- Stands over a mower's height-adjustable cutter and holds the upper ends of its guides and drive.
- Datum: cutter axis; z = 0 on four tub bosses for ST4.2 at (±78, −40) and (±62, 76).
- Guide rods: 10 mm, at (±36, 76), ending at z = 100. Their bushings rise to z = 88 and must be stopped at 89.
- Lead screw: at (0, 76), in a 626 bearing (19 × 6) from z = 89.
- Lift motor: 25 across, hangs at (0, 106) with its face at z = 92; 7 mm boss, two M3 screws 17 apart.
- Gears: module 1, 43 teeth on the screw and 17 on the motor, so 30 between axes; their rims turn between z = 98 and 104.
- Home sensor: two ST2.9 screws 18 apart at x = −52, over a magnet that rises to z = 90.
- Two flat antennas, 40 × 11, are glued on top at (±40, −48).
- The cutter's tray rises to z = 82; the lid is at z = 105.
- Load: 100 N of screw thrust, 250 N when stalled on a stop.
- Dry inside; 20,000 a year.

Rods, screw and motor have to keep their distances, so one moulding holds all of them. PA6-GF30 gives the stiffness.

The bridge is a plate 3 mm thick with a skirt 8 deep, on four hollow legs. The worst case is the cutter stalled on its lower stop, when the screw pushes up with 250 N between the rear legs, 124 apart. Two ribs run past the bearing to carry that. At the edge of the bearing's boss the moment is 125 × 49.5 = 6,190 N mm. Counting only the ribs with the plate above them, 11 high and about 2.45 thick, I get 63 MPa, which this nylon bears.

The bearing seat is bored after moulding, because moulding draft would leave the ring loose at one end. Three screws beside it take washers that hold the bearing down. The rods' sockets end at 89, so their rims are the bushings' upper stops. A wide opening lies over the cutter's motor.

The part in CadQuery (millimetres):

```python
"""Lift bridge. Stands on four legs over the cutter, and carries the rods' tops, the lead screw and its motor. Here z = 0 lies 100 under the legs' feet."""

import math
import cadquery as cq

SIDES = (1, -1)
DRAFT = 1.0  # of bosses, ribs and pockets
CORNER_R, ROOT_R = 1.8, 1.2  # of the inside corners between walls, and at the roots of ribs, bosses and thin walls
CLEAR_4 = 4.6
PILOT_3 = 2.3
BOSS_3 = 6.5
HALL_PITCH = 18
PRESS = 0.08
LIFT = 40
OVERRUN = 1
ROD_X, ROD_D, ROD_Z = 36, 10, (85, 200)  # in line with the lead screw, so that its thrust doesn't cock the cutter
GUIDE_Z = (133, 188)
GUIDE_STOPS = (GUIDE_Z[0] - LIFT - OVERRUN, GUIDE_Z[1] + OVERRUN)
SCREW_Y = 76
SCREW_Z = (90, 100, 189, 212)
GEAR_MODULE = 1
GEAR_TEETH = 43
PINION_TEETH = 17
RETAINERS = [(12.8, 30 + 120 * k) for k in range(3)]
LIFT_MOTOR_Y, LIFT_MOTOR_HOLES = SCREW_Y + GEAR_MODULE * (GEAR_TEETH + PINION_TEETH) / 2, 17
BRIDGE_Z = 192
BRIDGE_T = 3
BRIDGE_FOOT = 100
HOME_X = -52
BRIDGE_LEGS = [(s * x, y) for s in SIDES for x, y in ((78, -40), (62, SCREW_Y))]
GUIDES = [(s * ROD_X, SCREW_Y) for s in SIDES]


def tan(degrees):
    return math.tan(math.radians(degrees))


def polar(r, degrees):
    return r * math.cos(math.radians(degrees)), r * math.sin(math.radians(degrees))


def outline(corners, grow=0.0, z=0.0):
    """The anticlockwise wire through convex corners (x, y, radius), moved outward by grow."""
    spots = [cq.Vector(x, y, z) for x, y, _ in corners]
    turns = []
    for k, p in enumerate(spots):
        a, b = (spots[k - 1] - p).normalized(), (spots[(k + 1) % len(spots)] - p).normalized()
        half, inward = a.getAngle(b) / 2, (a + b).normalized()
        p = p - inward * (grow / math.sin(half))
        r = corners[k][2] and corners[k][2] + grow
        turns.append((p + a * (r / math.tan(half)), p + inward * (r / math.sin(half) - r), p + b * (r / math.tan(half))) if r else (p,))
    edges = []
    for here, there in zip(turns, turns[1:] + turns[:1]):
        if len(here) == 3:
            edges.append(cq.Edge.makeThreePointArc(*here))
        edges.append(cq.Edge.makeLine(here[-1], there[0]))
    return cq.Wire.assembleEdges(edges)


def rect(length, width, r=0, x=0, y=0):
    return [(x + a * length / 2, y + b * width / 2, r) for a, b in ((1, -1), (1, 1), (-1, 1), (-1, -1))]


def both_sides(left):
    """The corners of a symmetric outline from those at +x, listed from -y to +y."""
    return [*left, *[(-c[0], *c[1:]) for c in reversed(left) if c[0]]]


def drafted(corners, z0, z1, grow=0.0):
    """A prism that has its size at z0 and narrows toward z1."""
    wires = [outline(corners, grow, z0), outline(corners, grow - abs(z1 - z0) * tan(DRAFT), z1)]
    return cq.Workplane(obj=cq.Solid.makeLoft(wires, True))


def placed(body, points):
    return cq.Workplane("XY").pushPoints(points).eachpoint(lambda at: body.moved(at))


def turned(points, corners):
    """Bodies of revolution of a half section (r, z), at the points."""
    return placed(cq.Workplane("XZ").polyline(corners).close().revolve(360, (0, 0), (0, 1)).val(), points)


def peg(points, d, z0, z1, draft=DRAFT):
    """Round bosses, d across at z0 and narrowing toward z1, at the points."""
    height = abs(z1 - z0)
    way = cq.Vector(0, 0, math.copysign(1, z1 - z0))
    return placed(cq.Solid.makeCone(d / 2, d / 2 - height * tan(draft), height, cq.Vector(0, 0, z0), way), points)


def rod(points, d, z0, z1):
    return cq.Workplane("XY", origin=(0, 0, z0)).pushPoints(points).circle(d / 2).extrude(z1 - z0)


def seat(points, d, z0, z1, lead=0.5):
    """Parallel bores that are entered at z0, with a lead-in."""
    way = math.copysign(1, z1 - z0)
    return turned(points, [(0, z0 - way * 0.1), (d / 2 + lead + 0.1, z0 - way * 0.1), (d / 2, z0 + way * lead), (d / 2, z1), (0, z1)])


def pilot(points, d, z0, z1):
    """Cored holes for thread-forming screws that enter at z0, with a lead-in."""
    way = math.copysign(1, z1 - z0)
    return turned(points, [(0, z0 - way * 0.1), (d / 2 + 0.6, z0 - way * 0.1), (d / 2 + 0.1, z0 + way * 0.5), (d / 2 + 0.1 - abs(z1 - z0) * tan(0.6), z1), (0, z1)])


def hall_spots(x, y=0):
    return [(x, y + s * HALL_PITCH / 2) for s in SIDES]


def is_root(edge):
    """Whether the edge runs along a rib's side, or around a boss where it leaves the plate."""
    c = edge.Center()
    along_rib = any(abs(c.y - SCREW_Y - s * 15) < 1.31 for s in SIDES) and BRIDGE_Z - 7.5 < c.z < BRIDGE_Z + 0.01
    around_boss = edge.IsClosed() and BRIDGE_Z - 0.01 < c.z < top + 0.01
    return along_rib or around_boss


plan, top = both_sides([(93, -56, 14), (93, 0, 40), (75, SCREW_Y + 21, 8), (22, LIFT_MOTOR_Y + 18, 12)]), BRIDGE_Z + BRIDGE_T

bridge = (
    drafted(plan, top, BRIDGE_Z - 8)
    .cut(drafted(plan, BRIDGE_Z - 9, BRIDGE_Z, -2.2))
    .edges()
    .filter(lambda e: abs(e.Center().z - BRIDGE_Z) < 0.01)
    .fillet(CORNER_R)
)
for s in SIDES:  # ribs take the screw's thrust to the rear legs
    rib = drafted(rect(158 - 6 * s, 2.6, 0, 0, SCREW_Y + s * 15), BRIDGE_Z, BRIDGE_Z - 8)
    bridge = bridge.union(rib.intersect(drafted(plan, top, BRIDGE_Z - 9, -1)))
bridge = (
    bridge.union(peg([(0, 0)], 84, top, BRIDGE_Z - 8))
    .union(peg(BRIDGE_LEGS, 18.4, top, BRIDGE_FOOT))
    .union(peg(GUIDES, ROD_D + 6.5, top - 1, GUIDE_STOPS[1]))
    .union(peg(GUIDES, ROD_D + 5.5, top - 1, ROD_Z[1] + 3))
    .edges()
    .filter(is_root)
    .fillet(ROOT_R)
)
bridge = (
    bridge.cut(peg([(0, 0)], 79, top + 1, BRIDGE_Z - 9, -DRAFT))
    .cut(peg(BRIDGE_LEGS, 13.4, top + 1, BRIDGE_FOOT + 3))
    .cut(rod(BRIDGE_LEGS, CLEAR_4, BRIDGE_FOOT - 1, BRIDGE_FOOT + 4))
    .cut(seat(GUIDES, ROD_D + 0.12, GUIDE_STOPS[1], ROD_Z[1] + 0.5))
)

screw = [(0, SCREW_Y)]
retainers = [(x, SCREW_Y + y) for x, y in (polar(*p) for p in RETAINERS)]
bridge = (
    bridge.union(peg(screw, 25, top, SCREW_Z[2] - 2.5))
    .union(peg(retainers, BOSS_3, top - 1, SCREW_Z[2] - 2.5))
    .cut(pilot(retainers, PILOT_3, top, SCREW_Z[2] - 3))
    .cut(seat(screw, 19 - PRESS, top, SCREW_Z[2]))  # bearing 626
    .cut(rod(screw, 15.5, SCREW_Z[2] - 3, top))
)

motor_holes = [(s * LIFT_MOTOR_HOLES / 2, LIFT_MOTOR_Y) for s in SIDES]
bridge = (
    bridge.cut(rod([(0, LIFT_MOTOR_Y)], 7.1, BRIDGE_Z - 1, top + 1))
    .cut(rod(motor_holes, 3.3, BRIDGE_Z - 1, top + 1))
    .union(peg(hall_spots(HOME_X), BOSS_3, top - 1, BRIDGE_Z - 3))
    .cut(pilot(hall_spots(HOME_X), PILOT_3, top, BRIDGE_Z - 4))
)

result = bridge
```
